A plate is wanted between the snap mechanism and the first contact box of a 1000 V disconnector. It also takes the pull of the DC harnesses off the switch's tabs. 30,000 a year, −20 to 50 °C, arcs behind it. From the axis, seen from the front, mm:

- Mechanism box: rim 100 x 66, R4. Two 3 mm catch pins at (±15.8,15.8), their ends chamfered 0.3, stand 1.2 past the rim and push sideways with up to 88 N. A 12 mm hub turns on the axis.
- Contact box: the same outline, plus tab sleeves out to x ±62.3, y −18 to 4.2. Seats 5.7 wide, 1.4 deep at (±45.5,±28.5), with M3 tie rods through them. Its loose contacts lie 2.55 below the rim; hold them down in the wall slots at (±41.8,0), 5.2 wide, and (±55.5,−7.2), 6.5 wide.
- Harnesses, 13 thick, ties 4.8 wide: two upright at x −82, one in front of the plate, tied at y −24, and one behind it, tied at y −34; one level behind it at (16,−62). Wires need room beside the left sleeves.

The plate closes an arc chamber, bears pins and anchors cables. Glass-filled PA6 of class V-0 insulates and is strong enough for all three, and one moulding replaces a lid and two brackets.

It is 2.5 thick and follows the contact box's outline, sleeves included. Behind, four spigots of 5.4 x 1.2 centre it in the seats, with the tie rods through them. Four tongues 2.55 long reach down the wall slots and press the contacts onto their beds, so these need no screws.

In front, two blind holes 1.4 deep take the catch pins. The pins enter by 1.2, of which their chamfers leave 0.9 to bear, so the bearing pressure is 88/(3 × 0.9) = 33 MPa. The holes stop 1.1 short of the back, so no pin opens a way into the arc chamber. The hub runs in a 12.2 hole.

A wing on the left carries the two upright bundles. Below the sleeves it keeps outside x −71, which leaves the wires room to spread to their tabs. An ear reaches down to the level bundle. Each tie passes two 5.4 x 1.8 slots, 10 apart.

The part in build123d (millimetres):

```python
"""Partition. Between the snap box and the first contact box"""

import math
from build123d import *

SIDES = (-1, 1)
RIB_DRAFT = 0.6
M3_CLEAR = 3.2


def both(*points):
    """Points (x, y) on the left and on the right."""
    return [(side * x, z) for side in SIDES for x, z in points]


def row(count, pitch, middle=0):
    return [middle + pitch * (k - (count - 1) / 2) for k in range(count)]


def grid(xs, ys=(0,)):
    return [(x, y) for x in xs for y in ys]


def polar(r, degrees):
    return r * math.cos(math.radians(degrees)), r * math.sin(math.radians(degrees))


TIE_SLOT = (5.4, 1.8)
EAR_W, EAR_END, TIE_BAR = 15, 10, 10  # a moulded ear for a tie: width, reach past the bundle's middle, and the bar between its slots
SWITCH = (100, 66, 4)
SWITCH_PLAY = 0.2
SNAP_BOX = 20
PARTITION_T = 2.5
DECK = 7.5
DECK_WALL = 1.6
TIE_RODS = both((45.5, -28.5), (45.5, 28.5))
SPIGOT = (5.4, 1.2)
HUB = 12
PIVOT_R, PIVOT_ANGLE, PIVOT_PIN, PIVOT_TOP = 22.4, 45, (3, 20), -1.2
KNIFE = (5, 0.8)
CHAMBER_X = 41
TAB, TAB_X, TAB_ROOT, TAB_SLEEVE = (6.3, 8), 55.5, 8.5, (10.4, 10)  # flat tab 6.3 x 0.8 to IEC 61210, pointing down
SLEEVE_TOP, KNIFE_TOP = 0.5 - TAB_ROOT, (KNIFE[0] + SWITCH_PLAY) / 2
WING_X, WING_W, WING_TIES, SWITCH_EAR = -82, 22, (-24, -34), (16, -62)  # the DC harnesses are tied to a wing and an ear of the partition, which take their pull off the tabs
KNIFE_Z = (DECK + DECK_WALL) / 2


def rounded(w, h, r, at=(0, 0)):
    with BuildSketch() as s:
        with Locations(at):
            RectangleRounded(w, h, r) if r else Rectangle(w, h)
    return s.sketch


def span(x0, x1, y0, y1, r=0):
    return rounded(abs(x1 - x0), abs(y1 - y0), r, ((x0 + x1) / 2, (y0 + y1) / 2))


def polygon(*points):
    area = sum(a[0] * b[1] - a[1] * b[0] for a, b in zip(points, points[1:] + points[:1]))
    with BuildSketch() as s:
        Polygon(*(points if area > 0 else points[::-1]), align=None)
    return s.sketch


def blanked(corners):
    """An outline through corners (x, y, radius)."""
    with BuildSketch() as s:
        add(polygon(*[(x, y) for x, y, _ in corners]))
        for x, y, r in corners:
            fillet(s.vertices().sort_by_distance((x, y))[0], r)
    return s.sketch


def slab(sketch, plane, start, end):
    with BuildPart() as p:
        with BuildSketch(plane.offset(start)):
            add(sketch)
        extrude(amount=end - start, dir=plane.z_dir)
    return p.part


def discs(points, d):
    with BuildSketch() as s:
        with Locations(*points):
            Circle(d / 2)
    return s.sketch


PIVOTS = both(polar(PIVOT_R, PIVOT_ANGLE))


def deck_outline():
    with BuildSketch() as s:
        RectangleRounded(*SWITCH)
        add(span(*row(2, 2 * (TAB_X + DECK_WALL) + TAB_SLEEVE[0]), SLEEVE_TOP - TAB_SLEEVE[1], KNIFE_TOP + DECK_WALL))
    return s.sketch


def knife_notches(through, play):
    """Where the fixed contacts pass the chamber's wall and the tops of their sleeves."""
    return [rounded(*size, 0, (side * x, y)) for side in SIDES for x, y, size in ((CHAMBER_X + DECK_WALL / 2, 0, (through, KNIFE[0] + play)),
                                                                                  (TAB_X, SLEEVE_TOP + DECK_WALL / 2, (TAB[0] + play, through)))]


def deck(height):
    """A block on z = 0 whose underside closes the next contact box: spigots locate it, and tongues hold its fixed contacts down."""
    with BuildPart() as p:
        extrude(deck_outline(), height, taper=RIB_DRAFT)
        extrude(discs(TIE_RODS, SPIGOT[0]), -SPIGOT[1])
        with BuildSketch():
            add(knife_notches(DECK_WALL - SWITCH_PLAY, 0))
        extrude(amount=KNIFE_Z + KNIFE[1] / 2 - DECK)
        Hole((HUB + SWITCH_PLAY) / 2)
        with Locations(*TIE_RODS):
            Hole(M3_CLEAR / 2)
    return p.part


def tie_slots():
    """A tie passes both, round a bundle that lies along x."""
    with BuildSketch() as s:
        with GridLocations(0, TIE_BAR + TIE_SLOT[1], 1, 2):
            RectangleRounded(*TIE_SLOT, 0.5)
    return s.sketch


def tie_ear(at, root):
    """Reaches along y from that root to a tie"""
    with BuildSketch() as s:
        add(span(*row(2, EAR_W, at[0]), root, at[1] + math.copysign(EAR_END, at[1] - root), 3))
        with Locations(at):
            add(tie_slots(), mode=Mode.SUBTRACT)
    return s.sketch


def tie_wing():
    """Reaches round the left tabs"""
    (outer, inner), top, knee, foot = row(2, WING_W, WING_X), KNIFE_TOP, SLEEVE_TOP - TAB_SLEEVE[1] + DECK_WALL, WING_TIES[-1] - 7
    with BuildSketch() as s:
        add(blanked([(-TAB_X, top, 1), (inner, top, 8), (outer, knee, 8), (outer, foot, 4), (inner, foot, 4), (inner, knee, 4), (-TAB_X, knee, 1)]))
        with Locations(*grid((WING_X,), WING_TIES)):
            add(tie_slots(), rotation=90, mode=Mode.SUBTRACT)
    return s.sketch


with BuildPart() as p:
    add(deck(PARTITION_T))
    with BuildSketch():
        add([tie_wing(), tie_ear(SWITCH_EAR, -SWITCH[1] / 3)])
    extrude(amount=PARTITION_T, taper=RIB_DRAFT)
    add(slab(discs(PIVOTS, PIVOT_PIN[0] + SWITCH_PLAY / 2), Plane.XY, PARTITION_T + SNAP_BOX + PIVOT_TOP - PIVOT_PIN[1] - SWITCH_PLAY, PARTITION_T), mode=Mode.SUBTRACT)

result = p.part
```
